An electronics tray is screwed on top of a motor housing, and the joint between them must keep out dust, oil and splashes at up to about 90 °C. Metal feet hold the two faces 1.2 mm apart, whatever the screws do. Distances count back from the motor's mounting face: the housing offers a flat 61 mm wide that ends at 216 mm, and the tray begins at 71 mm; on the tray's underside a low island, 54.2 mm wide and running from 74.5 to 212.8 mm, can locate the seal, and all screws, dowels and leads lie within it. Each drive needs one, 4,000 a year.

Since the feet fix the gap, the free thickness alone sets the squeeze. Sheet of 1.5 mm is pressed to 1.2 mm, a fifth, which lets it follow a machined face without taking much of the screws' force.

All holes lie inside the island, so a plain frame is enough and needs no hole of its own. It is 3 mm wide, and its opening clears the island by 0.2 mm on every side, so it finds its place by itself. Outside it measures 60.6 mm, 0.2 mm in from each edge of the housing's flat, and runs from 71.3 to 216 mm.

FKM withstands oil and stays elastic at 90 °C, where a nitrile rubber would harden over the years. A flat frame needs no mould: a steel-rule die cuts it from self-adhesive sheet. The adhesive holds it to the tray while that is lowered.

The part in build123d (millimetres):

```python
"""Saddle gasket. A frame round the tray's feet and the leads' way."""

from build123d import *

HOUSING_END = 216
REBATE_X = 30.5
DRIVE_Y = (71, 259)
SADDLE_GASKET_T = 1.5
SADDLE_GASKET, GASKET_W = (REBATE_X - 0.2, DRIVE_Y[0] + 0.3, HOUSING_END, 2), 3  # half width, front, back, corner


def pad(half, y0, y1, corner, z):
    """A level rectangle with round corners, centred across."""
    with BuildSketch(Plane.XY.offset(z)) as sketch:
        with Locations((0, (y0 + y1) / 2)):
            RectangleRounded(2 * half, y1 - y0, corner)
    return sketch.sketch


def saddle_opening(play=0):
    """Half width, front, back and corner of the saddle gasket's opening; with play, of the island that locates it."""
    half, front, back, corner = SADDLE_GASKET
    return half - GASKET_W - play, front + GASKET_W + play, back - GASKET_W - play, corner - play


with BuildPart() as gasket:
    extrude(pad(*SADDLE_GASKET, 0), SADDLE_GASKET_T)
    extrude(pad(*saddle_opening(), 0), SADDLE_GASKET_T, mode=Mode.SUBTRACT)

result = gasket.part
```
